Please design the block that joins a fingertip to its slider in a small parallel gripper, 1,000 a year.

Measure from the middle of the slider's top face, with x pointing away from the gripped part and h upward. The slider is 29.2 × 15 mm, with M2.5 threads at x ±5 and holes for 2 mm dowels at x ±11. The fingertip is a bar 5 mm thick and 17 mm wide where it is held. Its back must lie at x −5, from h 7.5 to at least h 23, and it has two M2.5 screws at h 14.5, 4.5 mm to each side, which reach 3.7 mm past its back.

The part pushes the finger outward at h 29.8, with 60 N at peak and up to 190 N if the drive stalls against something fixed. When the gripper shuts, the slider's middle comes within 16 mm of its centre plane, which the block mustn't cross. Dry air, up to 55 °C.

The force acts nearly 30 mm above the slider, so stiffness decides the shape: a solid L milled from 7075 in three set-ups, then anodised. The upright fills all the depth from the fingertip's back at x −5 to x 15, 20 mm. Counting only the 12 mm of width beside the screw bores, 190 N gives 190 × 24.8 / 800 = 6 MPa.

The foot is 30 mm long, so at the shut position it stops 1 mm short of the centre plane. Two dowels place it.

The slider's screws must be reached from above, through 5 mm bores 20.7 mm deep. The bore at x −5 lies right on the fingertip's seat and leaves a half-round channel there. The fingertip covers the other half of that bore, so the block is screwed down before the fingertip goes on, and the fingertip comes off again to reach that screw. The fingertip's threads, 4.5 mm off centre, keep 0.75 mm of metal beside the channel. They are 4.7 mm deep for screws that enter 3.7 mm. The outline's upright corners and the top's outer edges have a 2 mm radius. The edges of the foot's top, the seat and the underside are drawn sharp and are to be broken by 0.2 mm.

The model, in CadQuery:

```python
"""The block between fingertip and slider. x is the brief's; the slider's top face is at y = -14 and up is -y, so h = -14 - y. z runs across the width."""

import math
import cadquery as cq

EDGE = 0.3  # lead-ins of the reamed holes
PITCH = {2: 0.4, 2.5: 0.45, 3: 0.5, 4: 0.7}
CLEAR = {2: 2.2, 2.5: 2.8, 3: 3.3}
COUNTERBORE = {2: 4, 2.5: 5}
POINT = math.tan(math.radians(31))  # a 118 degree drill's point, by its radius
TAP_DEEP = 4.7  # blind threads that take 4 mm of screw
SLIDER_FACE = -14
JAW_L, JAW_W, JAW_R, JAW_FOOT, JAW_FRONT = 30, 17, 2, -19, -37
JAW_SCREWS, JAW_DOWELS = (-5, 5), (-11, 11)
JAW_SINK = 2.7
DOWEL = 2
DOWEL_IN = 3.5
DOWEL_PILOT = DOWEL - 0.2
CELL_T = 5
SEAT_B = -CELL_T
FINGER_SCREWS = [(-28.5, -4.5), (-28.5, 4.5)]
X = cq.Vector(1, 0, 0)
Y = cq.Vector(0, 1, 0)


def on_x(x, spots):
    return [(x, y, z) for y, z in spots]


def turned(*profile):
    """A solid of revolution about z, from (radius, z) corners."""
    return cq.Workplane("XZ").polyline(profile).close().revolve(360, (0, 0, 0), (0, 1, 0))


def holes(body, points, way, *steps):
    """Cuts a hole at each point of a face that looks that way; steps are (diameter, depth) corners."""
    corners = [(0, 0), *((d / 2, -deep) for d, deep in steps)]
    cutter = turned(*corners, *([(0, corners[-1][1])] if corners[-1][0] else []))
    for p in points:
        body = body.cut(cutter.val().moved(cq.Plane(origin=p, normal=way).location))
    return body


def tap_drill(d, deep):
    """Diameter and depth of the hole under a blind thread."""
    return d - PITCH[d], deep + 2 * PITCH[d]


def tapped(d, deep):
    core, floor = tap_drill(d, deep)
    return (d, 0), (d, deep), (core, deep), (core, floor), (0, floor + core / 2 * POINT)


def ream_drill(d, deep):
    """Diameter and depth of the hole under a blind reamed one."""
    return round(d) - 0.2, deep + 0.6


def reamed(d, deep, blind=True):
    core, floor = ream_drill(d, deep)
    return (d + 2 * EDGE, 0), (d, EDGE), (d, deep), *([(core, deep), (core, floor), (0, floor + core / 2 * POINT)] if blind else [])


def stepped(d, through):
    """Drilled through and reamed part of the way: the step keeps the dowel in."""
    return *reamed(d, DOWEL_IN, blind=False), (DOWEL_PILOT, DOWEL_IN), (DOWEL_PILOT, through)


def jaw_block(seat):
    """An L: the foot lies on the slider, and the upright's inner face is at x = seat."""
    high = SLIDER_FACE - JAW_FRONT
    jaw = (
        cq.Workplane("XZ", origin=(0, SLIDER_FACE, 0))
        .rect(JAW_L, JAW_W)
        .extrude(high)
        .edges("|Y")
        .fillet(JAW_R)
        .faces("<Y")
        .edges()
        .fillet(JAW_R)
    )
    jaw = jaw.cut(
        cq.Workplane("XZ", origin=(0, JAW_FOOT, 0))
        .center((seat - JAW_L) / 2, 0)
        .rect(seat + JAW_L, 2 * JAW_W)
        .extrude(high)
    )
    jaw = (
        jaw.copyWorkplane(cq.Workplane("XZ", origin=(0, JAW_FRONT, 0)))
        .pushPoints([(x, 0) for x in JAW_SCREWS])
        .cboreHole(CLEAR[2.5], COUNTERBORE[2.5], JAW_FOOT - JAW_FRONT + JAW_SINK)
    )
    jaw = holes(jaw, [(JAW_DOWELS[0], SLIDER_FACE, 0)], Y, *stepped(DOWEL, SLIDER_FACE - JAW_FOOT))
    return holes(jaw, [(JAW_DOWELS[1], SLIDER_FACE, 0)], Y, *reamed(DOWEL, DOWEL_IN))


jaw = jaw_block(SEAT_B)
result = holes(jaw, on_x(SEAT_B, FINGER_SCREWS), -X, *tapped(2.5, TAP_DEEP))
```
